A hedge trimmer's boom is a steel box tube, 120 wide and 160 high with 6 mm walls. Design the bearing housing that crosses it at its pivot.

- Datum: the boom's middle plane.
- The column's cheeks stand at ±80. Two flanged bronze bushes, 48 outside, 45 long under a 6 mm flange, are pressed in from the ends. Bushes and housing together should leave 4 mm for shims and play.
- The housing is welded into the boom's two side walls. The bushes must still line up afterwards.
- The lift ram loads the pivot with up to 37 kN, and slewing adds a couple of 2.5 kN m across the bushes.
- An 11 mm hose must pass above it and another below, inside the boom's 148 mm of height.
- Grease comes from a nipple reached from the boom's rear end, on the axis.
- Outdoors; 60 a year.

Welding is the difficulty: a thin sleeve would shrink where the boom's walls are welded to it, and the bushes would bind. I make the wall 18.5 thick, 48 inside and 85 outside, so the bore can be finished before welding and stays true with a mandrel in it. It is turned from S355 hollow bar.

The length is 144. Two 6 mm flanges bring it to 156 between cheeks 160 apart, which leaves the 4 mm. The ends stand 12 outside the boom's walls and give the fillet welds a land.

The bushes' centres lie 105 apart, so the slewing couple puts 24 kN on each. With half of the ram's 37 kN that makes 42 kN at most.

Above and below the tube, 31 mm stays free for the hoses. Between the bushes is a 54 mm chamber. One M8 x 1 hole at its middle fills it with grease, which reaches both.

The part in FreeCAD (millimetres):

```python
"""Root tube. It runs along z from one end at z = 0, so the boom's middle plane is at z = 72; +x points to the boom's rear end."""

import FreeCAD as App
import Part
from FreeCAD import Vector

GREASE_THREAD = 8
ROOT_D = 85
ROOT_L = 144
ROOT_BUSH_D = 48

tube = Part.makeCylinder(ROOT_D / 2, ROOT_L).cut(Part.makeCylinder(ROOT_BUSH_D / 2, ROOT_L))
tube = tube.makeChamfer(1, [e for e in tube.Edges if isinstance(e.Curve, Part.Circle)])
tube = tube.cut(Part.makeCylinder(GREASE_THREAD / 2, ROOT_D, Vector(0, 0, ROOT_L / 2), Vector(1, 0, 0)))  # grease fills the room between the bushes

result = tube
Part.show(result)
```
